Steering gears run in grease inside a sheet-steel case that hangs under a thick plate. The case needs a top edge that can be screwed up and sealed.

- Datum: steering axis, angles from x. The pinion's axis is 180 mm away at 75°.
- The case wall follows both gears: rolled bands, 2 mm thick, with inside radii of 157 mm round the large gear and 42 mm round the pinion. They are welded to this part from below.
- A 2 mm lid lies on top, bedded in sealant.
- The plate above has M6 threads at radius 171, at 52°, 115°, 245° and 295°. Screws with 10 mm heads go in from below, outside the wall.
- The screw at 52° is an M6x60 and also carries a grease distributor. This block is 22 mm deep, 46 mm wide and 44 mm high, is centred on the screw with its back to the wall, and is clamped against the underside of this part.
- The case is lifted into place over the large gear, and the pinion then comes in from above. Both must pass freely.
- Case and grease weigh about 3 kg. Twenty a year.

The inner edge follows the inside of the bands exactly, so nothing narrows the opening for the gears. Outward the flange is 8 mm wide, which leaves 6 mm beyond the wall for a fillet weld and as a bed for the sealant.

That is too narrow for the screws, so four round ears of 11 mm radius stand out at the threads. A 10 mm head there clears the wall by 7 mm. Ears only at the screws keep the rest slim.

At 52° the grease distributor's back is only 1 mm off the wall, so directly against the ear it would sit on the fillet weld, whose legs are 2 mm, and not flat. I therefore put two M6 washers, 3.2 mm together, between the ear and the block. They hold it 1.2 mm below the weld, and the screw still has 60 − 44 − 3.2 − 3 − 2 = 7.8 mm of thread in the plate.

I use 3 mm S355. The band welded under it stands on edge and does the stiffening between screws, even over the longest gap of 130°, so a thicker flange would add little. The outline is two joined circles with ears, and laser cutting makes it with the 6.6 mm holes in one pass, without tooling.

The part in build123d (millimetres):

```python
"""Case rim."""

import math
from build123d import *

CLEAR = {3: 3.4, 4: 4.5, 5: 5.5, 6: 6.6, 8: 9, 10: 11, 12: 13.5, 16: 17.5}
MODULE = 3
RING_TEETH = 100
PINION_TEETH = 20
PINION_AT = MODULE * (RING_TEETH + PINION_TEETH) / 2
PINION_ANGLE = 75
CASE_R = 157
NIP_GUARD_R = 42
CASE_RIM = (8, 3)
CASE_CIRCLE = 342
CASE_EARS = (52, 115, 245, 295)  # two M6 washers under the first keep the grease distributor off the weld


def sin(a):
    return math.sin(math.radians(a))


def cos(a):
    return math.cos(math.radians(a))


def circle_of(diameter, count, start=0):
    return [(diameter / 2 * cos(start + 360 * k / count), diameter / 2 * sin(start + 360 * k / count)) for k in range(count)]


def pierce(diameter, points):
    """In a sketch: round holes."""
    with Locations(*points):
        Circle(diameter / 2, mode=Mode.SUBTRACT)


SERVO_XY = (PINION_AT * cos(PINION_ANGLE), PINION_AT * sin(PINION_ANGLE))
CASE_SCREWS = [circle_of(CASE_CIRCLE, 1, angle)[0] for angle in CASE_EARS]


def case_plan(beyond, mode=Mode.ADD):
    """In a sketch: the room of both gears, grown by so much."""
    for centre, radius in (((0, 0), CASE_R), (SERVO_XY, NIP_GUARD_R)):
        with Locations(centre):
            Circle(radius + beyond, mode=mode)


def case_flange():
    """In a sketch: the outline of the rim and the lid."""
    case_plan(CASE_RIM[0])
    with Locations(*CASE_SCREWS):
        Circle(11)
    pierce(CLEAR[6], CASE_SCREWS)


with BuildPart() as rim:
    with BuildSketch():
        case_flange()
        case_plan(0, Mode.SUBTRACT)
    extrude(amount=CASE_RIM[1])

result = rim.part
```
